Inside a four-jaw chuck, one ring must turn the motion of a key-driven pinion into equal travel of all four jaws, and hold their grip of 6 kN each when the key is let go. Measured from the chuck's back face, it runs on a 45.97 mm hub in a 98 mm cavity, between a 56 mm skirt ending at 34.2 mm and a flat ceiling at 47.4 mm; the jaws' teeth are 3.4 mm thick at 7 mm pitch and reach back to 44.3 mm. The pinion's axis lies at 22.5 mm and points at the chuck's axis; it has ten straight bevel teeth of 25° pressure angle, from 31 to 43 mm out, with a pitch radius of 11.94 mm at 43 mm and a 15.5° pitch cone, and brings up to 60 N m. The ring is greased, sees some fine chips, and is needed 800 times a year.

A flat spiral on the front moves all jaws alike, and bevel teeth on the back take the drive. The pinion's cone calls for 36 teeth, so 60 N m becomes 216 N m.

The spiral's pitch is 7 mm and it starts at a radius of 25.3 mm. Its lead angle there is 7 / (2π × 25.3), or 2.5°, and less further out. Greased steel doesn't slip back at that slope. The ridge is 3.4 mm wide, which leaves 0.2 mm of play beside the jaws' teeth, and makes 3.25 turns to the rim. Round noses lead the teeth in.

The ring is turned from tempered 42CrMo4, then milled and nitrided. A quench after cutting would distort the spiral. Each tooth gap is a straight groove of one section with a round root, so a single tapered cutter makes it.

The bore is 46 mm and the outside 97.4 mm. The ridge's crest, at 47.35 mm, runs under the ceiling and takes the gears' thrust.

The model, in CadQuery:

```python
"""Scroll."""

from math import atan, cos, pi, radians, sin, tan
import cadquery as cq

CHUCK_L = 63
CEILING_Z = 47.4
HUB_D = 46
PLAY = 0.05
PINION_Z = 22.5
TOE = 31
HEEL = 43
PINION_TEETH = 10
SCROLL_TEETH = 36
ADDENDUM = 0.8
MODULE = 2 * HEEL / SCROLL_TEETH
PITCH_CONE = atan(PINION_TEETH / SCROLL_TEETH)
MODULE_ANGLE = MODULE * cos(PITCH_CONE) / HEEL  # what one module spans, seen from the cones' apex
SCROLL_D, SCROLL_BACK_Z, SCROLL_THRUST_Z, FLOOR_Z, CREST_Z = 97.4, 37.5, 34.3, 43.8, CEILING_Z - PLAY
BAND_IN, BAND_OUT, FLANK_ANGLE, ROOT_R = TOE - 0.5, HEEL + 0.5, 26, 1
VEE_CONE = PITCH_CONE + atan(MODULE_ANGLE * pi / 4 / tan(radians(FLANK_ANGLE)))  # where the flanks of a gap would meet
SPIRAL_R, SPIRAL_PITCH, SPIRAL_TURNS, RIDGE_W, RIDGE_FILLET = 25.3, 7, 3.25, 3.4, 0.5
SPIRAL_END = round(360 * SPIRAL_TURNS)  # it runs out at the rim


def polar(r, angle):
    return cq.Vector(r * cos(radians(angle)), r * sin(radians(angle)), 0)


def vee_groove(root_r, flare, height):
    """Corners of half a round-rooted groove, as (along its middle from the root's centre, across)."""
    a = radians(flare)
    return (-root_r * sin(a), root_r * cos(a)), (height, root_r / cos(a) + height * tan(a))


def spiral(offset, angle):
    """A point beside the ridge's middle line. The spiral is the involute of an octagon."""
    middle = (angle // 45 + 0.5) * 45
    centre = polar(SPIRAL_PITCH / 16 / sin(pi / 8), middle + 90)
    return centre + polar(SPIRAL_R + offset + SPIRAL_PITCH * middle / 360, angle)


SCROLL_BAND = [(r, PINION_Z + r * tan(PITCH_CONE - ADDENDUM * MODULE_ANGLE)) for r in (BAND_IN, BAND_OUT)]
GAP_PLANE = cq.Plane(
    origin=(0, 0, PINION_Z),
    xDir=(sin(VEE_CONE), 0, -cos(VEE_CONE)),
    normal=(cos(VEE_CONE), 0, sin(VEE_CONE)),
)
GAP_FROM, GAP_TO, GAP_ROOT = BAND_IN, BAND_OUT + 3, ROOT_R / sin(radians(FLANK_ANGLE))

(x0, y0), (x1, y1) = vee_groove(ROOT_R, FLANK_ANGLE, 3.8)
gap = (
    cq.Workplane(GAP_PLANE)
    .workplane(offset=GAP_FROM)
    .center(GAP_ROOT, 0)
    .moveTo(x0, y0)
    .lineTo(x1, y1)
    .lineTo(x1, -y1)
    .lineTo(x0, -y0)
    .threePointArc((-ROOT_R, 0), (x0, y0))
    .close()
    .extrude(GAP_TO - GAP_FROM)
)

blank_d = SCROLL_D + SPIRAL_PITCH
scroll = (
    cq.Workplane("XZ")
    .moveTo(HUB_D / 2, FLOOR_Z)
    .lineTo(HUB_D / 2, SCROLL_THRUST_Z)
    .lineTo(BAND_IN - 0.5, SCROLL_THRUST_Z)
    .tangentArcPoint((0.5, -0.5))
    .lineTo(*SCROLL_BAND[0])
    .lineTo(*SCROLL_BAND[1])
    .lineTo(BAND_OUT, SCROLL_BACK_Z - 0.8)
    .tangentArcPoint((0.8, 0.8))
    .lineTo(blank_d / 2, SCROLL_BACK_Z)
    .lineTo(blank_d / 2, FLOOR_Z)
    .close()
    .revolve(360, (0, 0), (0, 1))
)
for i in range(SCROLL_TEETH):
    scroll = scroll.cut(gap.rotate((0, 0, 0), (0, 0, 1), 360 * i / SCROLL_TEETH))

# out along the inner side, back along the outer one
start = spiral(-RIDGE_W / 2, 0)
ridge = cq.Workplane("XY", origin=(0, 0, FLOOR_Z)).moveTo(start.x, start.y)
for a in range(0, SPIRAL_END, 45):
    ridge = ridge.threePointArc(spiral(-RIDGE_W / 2, a + 20), spiral(-RIDGE_W / 2, a + 45))
# round noses lead the teeth in
ridge = ridge.threePointArc(
    spiral(0, SPIRAL_END) + polar(RIDGE_W / 2, SPIRAL_END + 90), spiral(RIDGE_W / 2, SPIRAL_END)
)
for a in reversed(range(0, SPIRAL_END, 45)):
    ridge = ridge.threePointArc(spiral(RIDGE_W / 2, a + 20), spiral(RIDGE_W / 2, a))
ridge = ridge.threePointArc(spiral(0, 0) + polar(-RIDGE_W / 2, 90), start)
ridge = ridge.close().extrude(CREST_Z - FLOOR_Z)

scroll = (
    scroll.union(ridge)
    .edges()
    .filter(lambda e: abs(e.Center().z - FLOOR_Z) < 0.01 and len(e.Vertices()) == 2)
    .fillet(RIDGE_FILLET)
    .intersect(cq.Workplane("XY").circle(SCROLL_D / 2).extrude(CHUCK_L, both=True))
)

result = scroll
```
